Technicians get into the torso from behind, so its rear skin comes off often. Datum is the hip axis: z up, y to the rear, in mm.

It meets the front skin at y 0, 342 wide, from z 97 to 490. Side panels fill both flanks: seen from the side, the outline round circles of 58 radius at z 164 and 71 at z 360. Four M4 screws with 7 mm heads hold bonded posts to the frame, at x ±55, z 170 and x ±92, z 410. At z 290 the frame carries a 40 mm stop button at x 84, its head ending at y 123, and a 29 mm release button at x −84, ending at y 105. Two 60 mm fans at x ±33, z 364 and a computer at z 272 need air. A 110 mm drive passes the floor.

Make 60 a year with cheap tooling.

A broad tray with a thin wall and cheap tooling means vacuum-formed ABS, 2.5 mm thick on average, over one raised tool. Before its flanks are cut out for the side panels, the skin has some 197,000 mm² where it covers 121,000, so the sheet stretches about 1.6 times and must start at 4 mm. The wall is drawn even, but it stays thicker on the back and comes out thinner on the sides, shoulders and floor. Sides, shoulders and floor have 2 degrees of draft, so that it lifts off.

The back is about 100 mm deep at the buttons, so the stop button stands some 23 mm proud and is easily hit, while the release button stands only about 5 mm proud. Their openings are 44 and 32 mm, which leaves 2 and 1.5 mm all round. A blow on a button therefore goes into the frame and not into the skin.

Four 8.5 mm holes let the M4 heads and a driver through, so it comes off from outside with four screws.

Seven slots of 130 × 4 mm lie over the fans and give 3,600 mm² of opening. Five of 80 × 4 mm lower down complete the path of the air. The router cuts all of these after forming, and the 114 mm hole for the drive.

The part in CadQuery (millimetres):

```python
"""Back shell."""

import math
import cadquery as cq

SINK = {2: 4.4, 2.5: 5.2, 3: 6.2, 4: 8, 5: 9.5, 6: 11, 8: 14.5}  # counterbores
SKIN = 2.5  # wall of the formed skin, as drawn
SEAM = 0.4  # gap between two covers
DRIVE_D = 110
SHOULDER_Z = 360
CHEST_X = 163
CHEST = [(97, 102, -66, 66, 4, 4, 0), (101, 117, -78, 78, 4.2, 4.2, 0), (113, 130, -86, 86, 4.5, 4.5, 0), (150, 148, -93, 92, 4.5, 4.5, 0), (220, 163, -99, 98, 4.5, 4.5, 0),
         (290, 170, -102, 101, 4.5, 4.5, 0), (370, 171, -104, 102, 4.5, 4.5, 0), (420, 168, -100, 97, 4.3, 4.3, 0), (447, 159, -89, 85, 4, 4, 0), (462, 143, -74, 71, 3.6, 3.6, 0),
         (469, 118, -63, 61, 3, 3, 0), (471, 80, -56, 55, 2.3, 2.3, 0), (476, 54, -47, 47, 2, 2, 0), (483, 42, -41, 41, 2, 2, 0), (490, 38, -38, 38, 2, 2, 0)]
BREAST, BREAST_HALF, BREAST_Z, BREAST_CORNER, BREAST_RAMP, BREAST_FADE = 16, 142, 300, 85, 42, (380, 462)  # the swell of the chest
CHEST_DRAFT = 2
SIDE_LINE = [(106, 116), (120, 130), (150, 143), (220, 156), (300, 161), (360, 161), (432, 159)]  # the side panel: height, and its distance from the middle
SIDE_R, SIDE_LOW = 71, 58
VENT, VENTS = 4, [(long, low + 9 * k) for long, low, count in ((130, 337, 7), (80, 196, 5)) for k in range(count)]
FRAME_HALF = 62
BACK_SCREWS = [(s * x, z) for x, z in ((55, 170), (92, 410)) for s in (1, -1)]
BACK_BUTTONS, BUTTON_Z = {"Stop button": (-84, 44), "Release button": (84, 32)}, 290  # x as seen from behind, so its sign turns below, and opening in the back


def quarter(z, half, reach, mid, n, count):
    """A quarter of a section, from its widest line to its middle. n: 2 an ellipse, 6 nearly square."""
    turns = [k * math.pi / 400 for k in range(201)]
    fine = [cq.Vector(half * max(math.cos(t), 0) ** (2 / n) * (k < 200), mid + (reach - mid) * math.sin(t) ** (2 / n), z) for k, t in enumerate(turns)]
    run = [0]
    for a, b in zip(fine, fine[1:]):
        run.append(run[-1] + (b - a).Length)
    points = [fine[0]]
    for k in range(1, count):
        s = run[-1] * k / count
        i = sum(r <= s for r in run) - 1
        points.append(fine[i] + (fine[i + 1] - fine[i]) * ((s - run[i]) / (run[i + 1] - run[i])))
    points.append(fine[-1])
    ways = [cq.Vector(0, math.copysign(run[-1] / count, reach - mid), 0), cq.Vector(-run[-1] / count, 0, 0)]
    return points, ways


def section(z, half, front, rear, n_front, n_rear, mid, warp):
    """warp(point) moves each of its points."""
    edges, count = [], 14
    for side, reach, n, back in ((1, rear, n_rear, False), (-1, rear, n_rear, True), (-1, front, n_front, False), (1, front, n_front, True)):
        points, ways = ([cq.Vector(side * v.x, v.y, v.z) for v in vectors] for vectors in quarter(z, half, reach, mid, n, count))
        ways[0] = (warp(points[0] + ways[0] * 0.01) - warp(points[0])) * 100
        points = [warp(p) for p in points]
        if back:
            points, ways = points[::-1], [w * -1 for w in ways[::-1]]
        edges.append(cq.Edge.makeSpline(points, tangents=ways, parameters=list(range(count + 1)), scale=False))
    return cq.Wire.assembleEdges(edges)


def even(rows, step=14):
    """Rows at even steps, on curves that pass through the given ones and never overshoot them."""
    steps = [math.hypot(b[0] - a[0], max(abs(v - u) for u, v in zip(a[1:4], b[1:4]))) for a, b in zip(rows, rows[1:])]
    rates = [[(v - u) / h for u, v in zip(a, b)] for a, b, h in zip(rows, rows[1:], steps)]
    slopes = [rates[0], *([2 * p * q / (p + q) if p * q > 0 else 0 for p, q in zip(a, b)] for a, b in zip(rates, rates[1:])), rates[-1]]
    out, count = [], max(round(sum(steps) / step), 20)
    for i in range(count):
        s, k = i * sum(steps) / (count - 1), 0
        while k < len(steps) - 1 and s > steps[k]:
            s, k = s - steps[k], k + 1
        t, h = s / steps[k], steps[k]
        out.append([(1 + 2 * t) * (1 - t) ** 2 * a + t * (1 - t) ** 2 * h * p + t * t * (3 - 2 * t) * b + t * t * (t - 1) * h * q for a, b, p, q in zip(rows[k], rows[k + 1], slopes[k], slopes[k + 1])])
    return out


def inside(rows, wall):
    """The rows of the room that a wall leaves."""
    out = []
    for k, row in enumerate(rows):
        a, b = rows[max(k - 1, 0)], rows[min(k + 1, len(rows) - 1)]
        grows = [way * (b[i] - a[i]) / (b[0] - a[0]) for i, way in ((1, 1), (2, -1), (3, 1))]
        rise = wall * sum(g / math.hypot(1, g) for g in grows) / 3
        out.append([row[0] + rise, *(row[i] + way * (g * rise - wall * math.hypot(1, g)) for (i, way), g in zip(((1, 1), (2, -1), (3, 1)), grows)), *row[4:]])
    return out


def ease(t):
    return (t := min(max(t, 0), 1)) * t * (3 - 2 * t)


def chest_point(p, wall):
    """The breast stands out as a shield with round lower corners, which fades toward the neck. Sides and shoulders have draft from the seam."""
    within = BREAST_CORNER - math.hypot(max(abs(p.x) - BREAST_HALF + BREAST_CORNER, 0), max(BREAST_Z + BREAST_CORNER - p.z, 0))
    swell = BREAST * ease((within - wall / 3) / BREAST_RAMP) * ease((BREAST_FADE[1] - p.z) / (BREAST_FADE[1] - BREAST_FADE[0])) * (p.y < -1)
    lean, shoulders = min(abs(p.y), 45) * math.tan(math.radians(CHEST_DRAFT)), ease((p.z - BREAST_FADE[0]) / 60) * ease((CHEST[-1][0] - 1 - p.z) / 14)
    return p - cq.Vector(lean * p.x / CHEST_X, swell, lean * shoulders)


def chest_body(wall=0.0):
    rows = even(CHEST, 12)
    if wall:
        rows = [r for r in inside(rows, wall) if r[0] >= CHEST[0][0] + wall - 0.2]
        rows = [[*r[:4], *(n * (1 + wall * (n - 2) / 280) for n in r[4:6]), r[6]] for r in rows]  # fuller corners keep the wall even
        neck = CHEST[-1][1] - wall - 0.9
        rows[0][0] = CHEST[0][0] + wall
        rows[-1][:4] = CHEST[-1][0] + 1, neck, -neck, neck
    body = cq.Solid.makeLoft([section(*row, lambda p: chest_point(p, wall)) for row in rows])

    # the underside rises from the seam to both sides
    low, far = rows[0][0] + 0.1, 200
    rise = far * math.tan(math.radians(CHEST_DRAFT))
    under = (
        cq.Workplane("YZ")
        .polyline([(-far, low + rise), (0, low), (far, low + rise), (far, low - 60), (-far, low - 60)])
        .close()
        .extrude(far, both=True)
    )
    return cq.Workplane(obj=body).cut(under)


def side_panel(s, grown=0.0):
    """The side panel, seen along x."""
    y0, r0 = SIDE_LINE[0][0] + SIDE_LOW, SIDE_LOW + grown
    y1, r1 = SHOULDER_Z, SIDE_R + grown
    sine = (r0 - r1) / (y1 - y0)
    c = math.sqrt(1 - sine * sine)
    return (
        cq.Workplane("YZ", origin=(s * 100, 0, 0))
        .moveTo(-r0 * c, y0 + r0 * sine)
        .threePointArc((0, y0 - r0), (r0 * c, y0 + r0 * sine))
        .lineTo(r1 * c, y1 + r1 * sine)
        .threePointArc((0, y1 + r1), (-r1 * c, y1 + r1 * sine))
        .close()
        .extrude(s * 100)
    )


def chest_wall():
    wall = chest_body().cut(chest_body(SKIN))
    for s in (1, -1):
        wall = wall.cut(side_panel(s, SEAM))
    return wall.cut(cq.Workplane("XY", origin=(0, 0, CHEST[0][0] - 1)).circle((DRIVE_D + 4) / 2).extrude(11))


def chest_half(side):
    half = cq.Workplane("XY").box(400, 200 - SEAM / 2, 600).translate((0, side * (200 + SEAM / 2) / 2, 300))
    return chest_wall().intersect(half)


shell = chest_half(1)

back = cq.Workplane("XZ", origin=(0, FRAME_HALF, 0))
shell = shell.cut(back.pushPoints(BACK_SCREWS).circle((SINK[4] + 0.5) / 2).extrude(FRAME_HALF - 150))
for x, d in BACK_BUTTONS.values():
    shell = shell.cut(back.center(-x, BUTTON_Z).circle(d / 2).extrude(FRAME_HALF - 150))
for long, z in VENTS:
    shell = shell.cut(cq.Workplane("XZ", origin=(0, 80, z)).slot2D(long, VENT).extrude(-70))

result = shell
```
